Coil springs level the suction pads of a glass lifter against their arms. Each spring needs something to keep it in place, and the pad's rocking needs an end.

- The part screws into an aluminium plate with an M8 thread, 11.5 mm deep.
- The arm's flat underside is 25 mm above that plate when the pad hangs level.
- The pad rocks about a pin 50 mm above the plate. The part stands 50 mm to one side of the pin, and must stop the rocking at about 4°.
- The spring has an inside diameter of 16 mm and surrounds the part.
- In the worst case a pad pushes 1.47 kN at 72 mm from its pin, so the part meets the arm with 2.1 kN.
- It must be tightened with an ordinary spanner before the spring goes on.
- Yearly number: 1,600.

At 1,600 a year this should be a quick lathe part from bar. I use 12 mm hexagon bar in free-cutting steel: the lowest 10 mm keep their flats for a spanner, and the rest is skimmed to 11.8 mm round. The hexagon measures 13.9 mm over its corners, so the 16 mm spring passes over it.

The post is 21 mm high, which leaves 4 mm to the arm. Its tip is some 55 mm from the pin's axis and closes that gap at about 4°.

The 2.1 kN go through the hexagon's underside into the aluminium, not through the thread: 2.1 kN on 74 mm² is 28 MPa. A relief 2 mm long below the shoulder lets it seat fully. The shank is 10 mm long, short of the threaded depth. Both ends are chamfered, and the post is zinc-plated.

The model, in CadQuery:

```python
"""Spring post. Guides a pad spring, and ends the pad's rocking against the arm."""

import math

import cadquery as cq

M8 = (8, 1.25, 6.8)
CHAMFER = 1
BEAM_LOW_H = 47
PLATE_T = 16
PLATE_LOW_H = 6
PLATE_TOP_H = PLATE_LOW_H + PLATE_T
POST_AF = 12
POST_HEX = 10
POST_D = 11.8
POST_SHANK = 10
POST_RELIEF = (6.2, 2)
POST_HIGH = BEAM_LOW_H - PLATE_TOP_H - 4

post = (
    cq.Workplane("XY")
    .polygon(6, POST_AF / math.cos(math.pi / 6))
    .extrude(POST_HEX)
    .faces(">Z")
    .workplane()
    .circle(POST_D / 2)
    .extrude(POST_HIGH - POST_HEX)
    .faces("<Z")
    .workplane()
    .circle(POST_RELIEF[0] / 2)
    .extrude(POST_RELIEF[1])
    .faces("<Z")
    .workplane()
    .circle(M8[0] / 2)
    .extrude(POST_SHANK - POST_RELIEF[1])
    .faces("<Z or >Z")
    .edges()
    .chamfer(CHAMFER)
)

result = post
```
